- Carries three sprung contact rollers round a ring of fixed studs, in a 6 kV tap switch under oil.
- Datum: switch axis, z = 0 on the lower face, closed by a lid 83 mm across with three 3.5 × 13 mm screws.
- Studs: 8 mm thick, on a 50 mm radius, in three groups of six, 18° apart within a group.
- Rollers: 18 mm across, 9 mm high, axes upright, at 90°, 210° and 330°. They rest at 39 mm radius, retreat 2 mm over a stud and float 1 mm sideways.
- Behind each: a 9 mm plunger and a 6.6 mm spring seated at 10 mm radius, 13 N.
- Shaft: 16 mm, its foot at z = 20, with a 4 mm cross pin at z = 35; about 2 N·m.
- A fixed flange lies at z = 16 outside 34 mm radius; a bearing face at z = 52.
- 1,500 a year.

The rollers belong to three phases, so the body itself must insulate. BMC does, stands hot oil, and can be pressed with all three roller ways in one shot.

The plate is 84 mm across, 4 mm clear of the studs, and 14 mm high, 2 mm under the flange. Each way is 20 mm wide for the roller and 9.3 mm for plunger and spring. The roller can retreat 3 mm, against the 2 mm it needs. All ways open downward and have draft, so the mould needs no side cores.

Walls are kept near 4.5 mm, and the solid middle is cored out from below, so the piece cures evenly. Three bosses take the lid screws.

Above, a 28 mm hub holds the shaft over 31 mm. It ends at z = 51.2, which leaves 0.8 mm of end float. The socket is moulded small and bored to 16 mm. At 2 N·m the pin presses each 6 mm hub wall with about 90 N, under 4 MPa.

The model, in CadQuery:

```python
"""Rotor."""

import cadquery as cq
from math import cos, radians, sin, sqrt, tan

OIL_Z = 635
DRAFT = 1
TAP_STEP = 18
SWITCH_BORE = 16
SWITCH_Z = OIL_Z - 37
BEARING_Z = SWITCH_Z + 36
CONTACT_R = 50
CONTACT_D = 8
PHASE_ANGLES = (210, 90, 330)
ROTOR_Z, ROTOR_D, ROTOR_T, ROTOR_HUB_D, ROTOR_WALL = SWITCH_Z - 16, 84, 14, 28, 4.5
END_FLOAT = 0.8  # of rotor, shaft and handle
LID_T = 3
LID_SCREW_D = 3.5
LID_SCREW_L = 13
LID_SCREW_R = 26
ROLLER_D, ROLLER_H, ROLLER_TRAVEL, SPRING_SEAT_R = 18, 9, 2.5, 10
ROLLER_R = CONTACT_R * cos(radians(TAP_STEP / 2)) - sqrt(((ROLLER_D + CONTACT_D) / 2) ** 2 - (CONTACT_R * sin(radians(TAP_STEP / 2))) ** 2)
ROLLER_PLAY, ROLLER_FLOAT = 0.15, 1  # a roller finds both studs up to 1.5 degrees off its tap
SHAFT_Z = SWITCH_Z + 4
CROSS_PIN_D = 4
ROTOR_PIN_Z = SHAFT_Z + 15


def lean(height, angle=DRAFT):
    """What a drafted face gains over this height."""
    return height * tan(radians(angle))


def half_section(*corners):
    """A round piece from its half section (r, z)."""
    return cq.Workplane("XZ").polyline(corners).close().revolve(360, (0, 0, 0), (0, 1, 0))


def lid_screws(solid):
    """The solid at each of the lid screws."""
    return (
        cq.Workplane("XY")
        .polarArray(LID_SCREW_R, PHASE_ANGLES[0] + 60, 360, len(PHASE_ANGLES))
        .eachpoint(lambda loc: solid.moved(loc))
    )


def roller_way(wall, root):
    """Plan of the way for a roller, its plunger and its spring along +x, grown by a wall."""
    back, wide, slim = ROLLER_R - ROLLER_D / 2 - ROLLER_TRAVEL - 0.5 - wall, ROLLER_D / 2 + ROLLER_FLOAT + wall, ROLLER_H / 2 + ROLLER_PLAY + wall
    half = [(root, slim), (back, slim), (back, wide), (ROTOR_D / 2 + 1, wide)]
    corners = [(x, -y) for x, y in half] + half[::-1]
    return (
        cq.Sketch()
        .polygon(corners + corners[:1])
        .vertices(cq.selectors.BoxSelector((root - 1, -slim - 0.1, -1), (back + 1, slim + 0.1, 1)))
        .fillet(1)
        .reset()
        .vertices("(<Y or >Y) exc >X")
        .fillet(1.5)
        .reset()
    )


def rotor_moulding():
    """A drive plate with a hub above and three ways below, origin on the face for the lid; the socket for the shaft is cored small."""
    r, hub, w, top, floor = ROTOR_D / 2, ROTOR_HUB_D / 2, ROTOR_WALL, BEARING_Z - END_FLOAT - ROTOR_Z, SHAFT_Z - ROTOR_Z
    socket, core, pilot = SWITCH_BORE / 2 - 0.5, SPRING_SEAT_R - w, 0.44 * LID_SCREW_D

    body = cq.Workplane("XY", origin=(0, 0, ROTOR_T - w)).circle(r).extrude(w)
    way = (
        cq.Workplane(cq.Plane(origin=(0, 0, ROTOR_T), xDir=(1, 0, 0), normal=(0, 0, -1)))
        .placeSketch(roller_way(w, 0))
        .extrude(ROTOR_T, taper=DRAFT)
    )
    for angle in PHASE_ANGLES:
        body = body.union(way.rotate((0, 0, 0), (0, 0, 1), angle))
    body = body.union(lid_screws(cq.Solid.makeCone(w, w + lean(ROTOR_T), ROTOR_T)))
    body = body.intersect(half_section((0, 0), (r - lean(ROTOR_T), 0), (r, ROTOR_T), (0, ROTOR_T)))

    body = body.union(
        half_section((0, ROTOR_T), (hub + 3, ROTOR_T), (hub + lean(top), ROTOR_T + 3), (hub, top), (socket, top), (socket - lean(top - floor), floor), (0, floor))
        .edges(cq.selectors.NearestToPointSelector((0, 0, ROTOR_T + 3)))
        .fillet(3)
    )
    body = body.cut(cq.Workplane(obj=cq.Solid.makeCone(core, core - lean(floor - w), floor - w)))

    pocket = (
        cq.Workplane("XY")
        .placeSketch(roller_way(0, SPRING_SEAT_R))
        .extrude(ROLLER_H + 2 * ROLLER_PLAY, taper=DRAFT / 2)
    )
    for angle in PHASE_ANGLES:
        body = body.cut(pocket.rotate((0, 0, 0), (0, 0, 1), angle))
    return body.cut(lid_screws(cq.Solid.makeCone(pilot + 0.1, pilot - 0.1, LID_SCREW_L - LID_T + 1.5)))


shaft_bore = (
    cq.Workplane("XY", origin=(0, 0, SHAFT_Z - ROTOR_Z))
    .circle(SWITCH_BORE / 2)
    .extrude(BEARING_Z - SHAFT_Z)
)
pin_hole = (
    cq.Workplane("YZ", origin=(0, 0, ROTOR_PIN_Z - ROTOR_Z))
    .circle(CROSS_PIN_D / 2)
    .extrude(ROTOR_D / 2, both=True)
)

result = rotor_moulding().cut(shaft_bore).cut(pin_hole)
```
